Background: the rounded upper front edge of a cleaning robot has a flat seat cut across it, in the middle of the nose. A dark trim piece fills the seat and marks the robot's centre line.

Requirements:
- Seat: flat, 54.4 mm wide and 14.8 mm from front to back, closed at its two ends and open along both long edges.
- In the middle of the seat is a round pocket, 0.8 mm deep and 4 mm across at its floor.
- The rounded edge has a radius of 12 mm; its crown would stand 2.6 mm above the seat. The piece's middle should not stand above that.
- No fasteners visible.
- Knocked now and then by hands and shelves; wiped with mild cleaner.
- Needed: 2,000 a year.

This is a trim piece with no load but knocks, so appearance and a clean fit decide. Polycarbonate is tough and moulds with a good surface.

The plate is 54 × 14.5 mm at its foot, which leaves 0.2 mm at each end of the seat and 0.15 mm along each long edge. At 2.2 mm thick, its middle stays 0.4 mm under the line of the old rounded edge.

All four flanks lean in by 10 degrees, so the piece leaves its mould easily. Along the open long edges they remain as steps about 2 mm high. The upright corners have a 1 mm radius.

The back is flat, for adhesive over the whole seat. A gate on the face or flank would show, so I feed the mould at the middle of the back. The stub that remains drops into the seat's pocket, and the plate still lies flat.

The part in CadQuery (millimetres):

```python
"""Tab."""

import cadquery as cq

TAB_W, TAB_H = 54, 14.5

outline = cq.Sketch().rect(TAB_W, TAB_H).vertices().fillet(1)

tab = cq.Workplane("XY").placeSketch(outline).extrude(2.2, taper=10)

result = tab
```
